A small camera drone lands on two skids of 12 mm aluminium tube, and each skid end needs a foot that softens the touch and covers the cut edge. The skid lies level, its axis 14 mm above the ground. On a bad landing one foot alone can take 90 N upward and 45 N sideways. It meets stones, dust and dewy grass at 0 to 40 °C. Four go on each drone, 1,200 a year.

Soft contact and low weight point to foam. Moulding gives it a closed skin and a finished bore in one step, which suits 1,200 a year better than cutting and boring blocks.

The foot is a cylinder 28 mm in diameter, as the skid's axis is 14 mm up, and being round it needs no alignment. That leaves 8 mm of foam under the tube. The bore is 12.1 mm, with room for adhesive, and 25 mm deep: 90 N upward and 45 N sideways together make 101 N, which over 12 × 25 mm presses the foam with 0.34 MPa. The foam's grade has to be settled by drop tests at that pressure.

A 7 mm closed end covers the tube's edge. Its rim is rounded to 6 mm so that it slides over stones and grass; the other rim has 3 mm. Two shallow grooves run round the outside. The mould parts in a plane through the foot's axis, so the grooves release by themselves, and a pin forms the bore.

CAD program (CadQuery, mm):

```python
"""Foot. It stands on its open end here, with z along the skid's axis, which lies level on the drone."""

import cadquery as cq

PLAY = 0.1  # between bore and tube, on the diameter
FOOT_D, FOOT_L, FOOT_END, FOOT_R = 28, 32, 7, 6
FOOT_GROOVES, GROOVE_W, GROOVE_DEPTH = (8, 17), 2.4, 1.5
SKID_D = 12
FOOT_BORE = SKID_D + PLAY  # room for the bond


def foot_outside():
    grooves = (
        cq.Workplane("XZ")
        .pushPoints([(FOOT_D / 2, z) for z in FOOT_GROOVES])
        .slot2D(2 * GROOVE_DEPTH, GROOVE_W)
        .revolve(360, (0, 0, 0), (0, 1, 0))
    )
    return (
        cq.Workplane("XY")
        .circle(FOOT_D / 2)
        .extrude(FOOT_L)
        .faces(">Z")
        .edges()
        .fillet(FOOT_R)
        .faces("<Z")
        .edges()
        .fillet(FOOT_R / 2)
        .cut(grooves)
    )


outside = foot_outside()
bore = cq.Workplane("XY").circle(FOOT_BORE / 2).extrude(FOOT_L - FOOT_END)

result = outside.cut(bore)
```
